A servo raises a drone's landing leg through a crank, and this axle carries the crank. Positions run along the axle from the crank's middle.

- Crank: 10 mm wide, bore 8.02 mm, with an M4 set screw at its middle. It must not slip.
- Bushes with 8.05 mm bores, in cheeks whose faces lie at ±12.25 and ±15.25; the axle is pushed in from the servo's side after the crank is in place.
- Servo: its nose ends at -26.75, and a standard 25-tooth spline, 5.9 mm across, reaches -22.75. The servo's bearings must not carry the leg's force.
- Load in a hard landing: 1,700 N across the axle at the crank.
- Turning: 122°, 1 N m at most.
- Outdoors; low mass matters. 1,000 a year.

The landing load bends the axle between its bushes. Each takes 850 N, 11 mm or so from the crank's pressure, and an 8 mm section sees about 200 MPa. 7075-T6 yields near 500, so I can use it and save the mass of steel.

The journal is 7.99 mm and runs through both bushes, ending 1 mm past the far cheek. A flat half a millimetre deep and 6 long takes the set screw, so the crank is held in angle and its bore isn't scarred.

On the servo's side a 10 mm head gives wall round the spline. It stops half a millimetre short of the cheek. The spline is broached 4 mm deep with 0.1 mm of play on the diameter, so the servo turns the axle without supporting it. A 5.4 mm pilot runs 2 mm deeper, to give the broach's chips room. The far end keeps the centre hole it was turned on. A lathe's 60° centre can't seat in a 90° cone: at 2.4 mm across that is 1.2 mm deep, and the centre's tip needs 2.1. So the hole is made with a 1 mm centre drill. Its 60° cone is 1.2 mm deep, and the pilot below that goes on to 2.5 and clears the tip.

The model, in CadQuery:

```python
"""Crank axle. It runs in both cheeks and carries the leg's force; the servo's spline slides into its head and only turns it.
Here z counts from the head's open end, which lies at -26.25 from the crank's middle, toward the far cheek."""

import math
import cadquery as cq

EDGE = 0.3  # chamfer on turned edges
BEAM_T = 3
BEAM_GAP = 24.5
CHEEK_Y = BEAM_GAP / 2 + BEAM_T
CRANK_SHAFT_D = 8
CRANK_FLAT = 0.5
AXLE_HEAD_D = 10
SERVO_NOSE = 8.5
SERVO_STANDOFF_L = 20
SPLINE_TEETH, SPLINE_D, SPLINE_ROOT, SPLINE_L, SPLINE_PLAY = 25, 5.9, 5.35, 4, 0.1  # standard 25T servo spline
SPLINE_GAP, SPLINE_PILOT, SPLINE_PILOT_L = 0.5, 5.4, 6
PIN_CENTRE, CENTRE_PILOT, CENTRE_L = 2.4, 1, 2.5  # the centre hole's mouth, pilot and whole depth


def polar(radius, angle):
    return radius * math.cos(math.radians(angle)), radius * math.sin(math.radians(angle))


AXLE_FROM = SERVO_NOSE + SPLINE_GAP  # the head's open end, from the servo's lugs, whose face lies at -35.25 from the crank's middle
AXLE_HEAD, AXLE_MIDDLE = SERVO_STANDOFF_L - AXLE_FROM - 0.5, SERVO_STANDOFF_L + CHEEK_Y - AXLE_FROM
AXLE_D, AXLE_L, AXLE_FLAT_L = CRANK_SHAFT_D - 0.01, AXLE_MIDDLE + CHEEK_Y + 1, 6


def spline_outline(more=0.0):
    return [polar(((SPLINE_ROOT if k % 2 else SPLINE_D) + more) / 2, k * 180 / SPLINE_TEETH) for k in range(2 * SPLINE_TEETH)]


r, head, pilot = AXLE_D / 2, AXLE_HEAD_D / 2, SPLINE_PILOT / 2
socket = [(0, SPLINE_PILOT_L), (pilot, SPLINE_PILOT_L), (pilot, 0)]
cone_l = (PIN_CENTRE - CENTRE_PILOT) / 2 / math.tan(math.radians(30))  # a 60 degree cone seats the lathe's centre
centre = [(PIN_CENTRE / 2, AXLE_L), (CENTRE_PILOT / 2, AXLE_L - cone_l), (CENTRE_PILOT / 2, AXLE_L - CENTRE_L + 0.3 * CENTRE_PILOT), (0, AXLE_L - CENTRE_L)]
axle = (
    cq.Workplane("XZ")
    .polyline([*socket, (head - EDGE, 0), (head, EDGE), (head, AXLE_HEAD), (r, AXLE_HEAD), (r, AXLE_L - EDGE), (r - EDGE, AXLE_L), *centre])
    .close()
    .revolve(360, (0, 0, 0), (0, 1, 0))
)
spline = cq.Workplane("XY").polyline(spline_outline(SPLINE_PLAY)).close().extrude(SPLINE_L)
flat = cq.Workplane("XY", origin=(CRANK_SHAFT_D / 2, 0, AXLE_MIDDLE)).box(2 * CRANK_FLAT, CRANK_SHAFT_D, AXLE_FLAT_L)

result = axle.cut(spline).cut(flat)
```
